Eight battery cells stand two by four at 22.5 mm centres. Four of them, a block of two by two, show plus terminals 9 mm across; the other four show minus terminals 16 mm across. Round each plus terminal the can's shoulder is minus too, and lies only 0.25 mm lower. A sheet of self-adhesive fish paper, 0.25 mm thick with a 10 mm hole for each plus terminal, covers the shoulders. This part joins all eight, so that the two blocks are in series. It carries 33 A for half an hour and 112 A in short bursts. The next conductor's cells start one pitch away on two sides, and the two must never touch. There are five such links in a pack, or 750 a year.

With 112 A to carry, resistance decides the material. The plate is copper, 33.5 mm wide and 0.3 mm thick, so the section between the blocks is 10 mm². Over the 45 mm between block centres that is about 0.08 mΩ, or 1 W at 112 A. Nickel strip of the same size would lose about four times as much.

The sheet is thin enough to be laser-welded to the cells. A slit of 1 × 6 mm over each terminal lets the copper settle flat on it before welding.

The outline runs 5.5 mm past the outer cell centres, 78.5 mm long in all. That covers a plus terminal, whose radius is 4.5 mm, and leaves 11.5 mm to a neighbouring plate of the same margin. The copper also reaches over the minus shoulders of the four plus cells, so the fish paper must be in place before the plate is laid on: without it the plate can short them.

The shape is flat and symmetrical, so laser cutting finishes it and it can't be fitted the wrong way round.

CAD program (FreeCAD, mm):

```python
"""Bus plate."""

import math

import FreeCAD as App
import Part
from FreeCAD import Vector

CELL_PITCH = 22.5
BUS_T = 0.3
BUS_MARGIN = 5.5
BUS_SLIT = (1, 6)


def rounded_rectangle(width, height, r):
    """Face centred on the origin, with its corners rounded."""
    x, y = width / 2, height / 2
    m = r * (1 - math.sqrt(0.5))
    edges = [
        Part.LineSegment(Vector(-x + r, -y, 0), Vector(x - r, -y, 0)),
        Part.Arc(Vector(x - r, -y, 0), Vector(x - m, -y + m, 0), Vector(x, -y + r, 0)),
        Part.LineSegment(Vector(x, -y + r, 0), Vector(x, y - r, 0)),
        Part.Arc(Vector(x, y - r, 0), Vector(x - m, y - m, 0), Vector(x - r, y, 0)),
        Part.LineSegment(Vector(x - r, y, 0), Vector(-x + r, y, 0)),
        Part.Arc(Vector(-x + r, y, 0), Vector(-x + m, y - m, 0), Vector(-x, y - r, 0)),
        Part.LineSegment(Vector(-x, y - r, 0), Vector(-x, -y + r, 0)),
        Part.Arc(Vector(-x, -y + r, 0), Vector(-x + m, -y + m, 0), Vector(-x + r, -y, 0)),
    ]
    return Part.Face(Part.Wire([e.toShape() for e in edges]))


def slot(width, length):
    """Face of a round-ended slot along y, centred on the origin."""
    r = width / 2
    y = length / 2 - r
    edges = [
        Part.LineSegment(Vector(r, -y, 0), Vector(r, y, 0)),
        Part.Arc(Vector(r, y, 0), Vector(0, y + r, 0), Vector(-r, y, 0)),
        Part.LineSegment(Vector(-r, y, 0), Vector(-r, -y, 0)),
        Part.Arc(Vector(-r, -y, 0), Vector(0, -y - r, 0), Vector(r, -y, 0)),
    ]
    return Part.Face(Part.Wire([e.toShape() for e in edges]))


def bus_plate(rows):
    """Copper strip over two cells by so many, slit over each cell so that it lies flat for welding."""
    plate = rounded_rectangle(CELL_PITCH + 2 * BUS_MARGIN, (rows - 1) * CELL_PITCH + 2 * BUS_MARGIN, 2)
    plate = plate.extrude(Vector(0, 0, BUS_T))
    slit = slot(*BUS_SLIT).extrude(Vector(0, 0, BUS_T))
    slits = [
        slit.translated(Vector((i - 0.5) * CELL_PITCH, (j - (rows - 1) / 2) * CELL_PITCH, 0))
        for i in range(2)
        for j in range(rows)
    ]
    return plate.cut(slits)


result = bus_plate(4)
Part.show(result)
```
